Screws and dust must not reach the rails and belt on the front of a robot's cross beam. A fixed cover hides them, and the moving carriage reaches round its upper and lower edges. Datum: middle of the beam; y 0 is the front face of the two end blocks, rearward positive, mm.

- End blocks: M4 threads at x ±317, z ±39.5.
- End covers, 1.5 thick, close the beam's ends from x ±330 to ±331.5, starting at y 2 and reaching from z −53.5 to 55. Their front edges should be hidden.
- The beam's lid reaches forward over the rails and belt to y 19.5. The carriage's upper arm passes in front of it. The underside is open.
- Passage through the carriage: y −4.5 to 2.5, z ±57. At its top and bottom, grooves from z ±52 to ±57 run back to y 11.5.
- A hand pushing 20 N in the middle must not press the cover on to the carriage.
- Visible from the front; hands touch its edges. The deburring tumbler takes parts up to 300 long.
- 300 a year.

Stiffness over 634 mm between screws decides the shape. A flat 1.5 mm sheet, 110 mm high, would give 16 mm under 20 N, and the carriage runs only 2.5 mm behind it. With both long edges turned back 11 mm, the section's stiffness rises from 31 to 980 mm⁴ and the same push moves it 0.5 mm.

So it is a shallow channel, laser cut from 1.5 mm DC01, bent twice and powder coated. The returns run in the carriage's grooves with 1.5 to 2 mm of air.

The cover is no seal. Between its upper return, which ends at y 9.5, and the beam's lid a slot of 10 mm stays open for the carriage's arm. A screw that drops straight in falls past the front of the rails and belt and out below. But the belt's edge is less than 8 mm behind the slot, so a screw that rolls or bounces in can land on it, and dust drifts in too. As drawn, the need is not met: a strip brush must be fixed on top of the lid, along its front edge, with bristles that reach over the slot to the return and give way to the arm. Fine dust can still drift in from below: the rail blocks have wipers against it, but the belt must be brushed clean at each service.

The returns are 659 mm long and fit between the end covers. The front face is 664 mm, which hides the covers' edges up to z ±52, where the bends begin. Beyond that, 3 mm of each edge still shows at the top and 1.5 mm at the bottom. It is a small miss, as the end covers are painted the same white. To hide them fully, the front face must run on flat to z ±55 at its two ends, and each return must stop 1.5 mm sooner, which leaves a relief slit between bend and flat. Four 4.8 mm holes take the M4 screws.

The cover is too long for the tumbler, so its edges are drawn with a 0.3 mm break, to be brushed by hand.

CAD program (CadQuery, mm):

```python
"""X cover. Here y 0 is the beam's front face, 45.5 behind the front face of the end blocks."""

import cadquery as cq

SIDES = (-1, 1)
COVER_T = 1.5
EDGE_BREAK = 0.3  # on the cut edges of panels that are too long to be tumbled
BEAM_L = 660
X_COVER_W, X_COVER_H, X_COVER_Y, X_COVER_RETURN = 664, 110, -47, 11
X_COVER_SCREWS = [(317, s * 39.5) for s in SIDES]

X_END_FACE = X_COVER_Y + COVER_T

half, back = X_COVER_H / 2, X_COVER_Y + X_COVER_RETURN
bend_y, bend_z = X_COVER_Y + 2 * COVER_T, half - 2 * COVER_T  # where the bends end

# Sheet with its long sides bent back
cover = (
    cq.Workplane("YZ")
    .workplane(offset=-(BEAM_L - 1) / 2)
    .moveTo(back, half)
    .lineTo(bend_y, half)
    .tangentArcPoint((X_COVER_Y, bend_z), relative=False)
    .lineTo(X_COVER_Y, -bend_z)
    .tangentArcPoint((bend_y, -half), relative=False)
    .lineTo(back, -half)
    .lineTo(back, -half + COVER_T)
    .lineTo(bend_y, -half + COVER_T)
    .tangentArcPoint((X_END_FACE, -bend_z), relative=False)
    .lineTo(X_END_FACE, bend_z)
    .tangentArcPoint((bend_y, half - COVER_T), relative=False)
    .lineTo(back, half - COVER_T)
    .close()
    .extrude(BEAM_L - 1)
)

# The front runs on past the returns at both ends
front = cq.Workplane("XY", origin=(0, X_COVER_Y + COVER_T / 2, 0)).box(
    X_COVER_W, COVER_T, X_COVER_H - 4 * COVER_T
)
cover = cover.union(front)

# Chamfers the outline on both faces of the sheet. Bend reliefs stay square, and so do round holes, which take screw heads.
outline = cover.edges("(|X and >Y) or (|Z and (<X or >X)) or %CIRCLE").vals()
outline += cover.edges("|Y").filter(lambda e: e.Length() > 2 * COVER_T).vals()
cover = cover.newObject(outline).chamfer(EDGE_BREAK)

screws = (
    cq.Workplane("XZ", origin=(0, X_COVER_Y, 0))
    .pushPoints([(s * x, z) for s in SIDES for x, z in X_COVER_SCREWS])
    .circle(4.8 / 2)
    .extrude(-COVER_T)
)

result = cover.cut(screws)
```
